- Main deck of a small camera quadcopter; everything else is fixed to it. Datum: centre of the aircraft, x to the nose, y to the left.
- Four arms lie under it at 45 degrees to x. Each has M2 screws 11.5 and 18.5 mm from the centre. The inner nuts sit under a circuit board and must stay put when their screws come out; the press nuts for this need a 3.8 mm hole.
- Circuit board: four M2 screws, 18 mm out on the x and y axes.
- Posts, M2: (25.5, ±8.75) and (-40, ±8.75).
- Camera side plates: tabs 6 x 1.5 mm at (34, ±8.6), drawn inwards by the camera's screws.
- Battery strap, 10 x 1 mm, passes at (0, ±12.5). Cable tie, 2.5 x 1 mm, at (-33, ±7.5).
- The camera's lens tips down at the nose, x = 39 to 45, and needs a clear view.
- Each arm lifts up to 2.6 N, 71 mm out.
- 5,000 a year; flown outdoors, crashed often.

Nearly every feature here is a hole or slot in a flat sheet, so I rout it from 2 mm phenolic laminate, which also insulates the circuits above it.

The body is 22.4 mm wide, enough to carry the posts with material round their holes. It widens only in the middle, to about 44 mm, to reach the board's side screws and back up the arms. Its edge crosses each arm 21.5 mm from the centre, 3 mm beyond the outer screw, so the arm bears on the plate and not on the screw.

Screw holes are 2.2 mm for M2, and the four inner arm holes are 3.8 mm for press nuts. The slots have round ends, as a cutter leaves them, so the 6 mm tabs get slots 7.6 mm long and 1.8 mm wide. These are centred at y = ±8.75, 0.15 mm outside the tabs' middles, so that the tabs bear on their inner walls. The strap's slots are 12 x 1.8 mm and the tie's 4.5 x 1.8 mm. The nose is notched back to x = 39.5 in the middle, so that the lens can tip down.

CAD program (CadQuery, mm):

```python
"""Lower plate."""

import math
import cadquery as cq

M2_CLEAR = 2.2
PRESS_NUT_HOLE = 3.8
STRAP_W, STRAP_T, STRAP_Y = 10, 1, 12.5
LOWER_T = 2
POST_Y, FRONT_POST_X, REAR_POST_X = 8.75, 25.5, -40
POSTS = [(x, side * POST_Y) for x in (REAR_POST_X, FRONT_POST_X) for side in (-1, 1)]
ARM_ANGLES = (225, 315, 135, 45)
ARM_SCREW_R = (11.5, 18.5)
BODY_Y = 11.2
NOSE_X = 42
CHIN_X = 39.5
HUB = [(19.2, BODY_Y, 3), (13.2, 17.2, 2.5), (6.5, 16.5, 4), (0, 23.5, 3.2)]
LOWER_HALF = [(CHIN_X, 4, 4), (NOSE_X, 7, 1.5), (NOSE_X, BODY_Y, 2.5), *HUB, *[(-x, y, r) for x, y, r in HUB[-2::-1]], (-43, BODY_Y, 2.5)]
TAB_X = 34
TAB_SLOT_L = 7.6
TAB_SLOT_W = 1.8
BOARD_PITCH = 25.5
STACK_R = BOARD_PITCH / math.sqrt(2)
TRANSMITTER = (-30, 15, 13, 3)
TIE_X = -33
TIE_W = 2.5
TIE_T = 1
TIE_Y = TRANSMITTER[2] / 2 + 1


def turned(x, y, angle):
    a = math.radians(angle)
    return x * math.cos(a) - y * math.sin(a), x * math.sin(a) + y * math.cos(a)


def whole(half):
    """The corners of a half outline, and their mirror images about the x axis."""
    return [*half, *[(x, -y, r) for x, y, r in reversed(half) if y]]


def outline(corners, thickness):
    """A plate inside corners (x, y, radius)."""
    body = cq.Workplane("XY").polyline([(x, y) for x, y, _ in corners]).close().extrude(thickness)
    for x, y, r in corners:
        if r:
            body = body.edges(cq.selectors.NearestToPointSelector((x, y, thickness / 2))).fillet(r)
    return body


INNER_SCREWS, OUTER_SCREWS = ([turned(r, 0, angle) for angle in ARM_ANGLES] for r in ARM_SCREW_R)
STACK_SCREWS = [turned(STACK_R, 0, angle) for angle in (0, 90, 180, 270)]

plate = (
    outline(whole(LOWER_HALF), LOWER_T)
    .copyWorkplane(cq.Workplane("XY"))
    .pushPoints([(TAB_X, POST_Y), (TAB_X, -POST_Y)])
    .slot2D(TAB_SLOT_L, TAB_SLOT_W)
    .cutBlind(LOWER_T)
    .pushPoints([(0, STRAP_Y), (0, -STRAP_Y)])  # for the strap
    .slot2D(STRAP_W + 2, STRAP_T + 0.8)
    .cutBlind(LOWER_T)
    .pushPoints([(TIE_X, TIE_Y), (TIE_X, -TIE_Y)])
    .slot2D(TIE_W + 2, TIE_T + 0.8)
    .cutBlind(LOWER_T)
    .pushPoints([*OUTER_SCREWS, *STACK_SCREWS, *POSTS])
    .circle(M2_CLEAR / 2)
    .cutBlind(LOWER_T)
    .pushPoints(INNER_SCREWS)
    .circle(PRESS_NUT_HOLE / 2)
    .cutBlind(LOWER_T)
)

result = plate
```
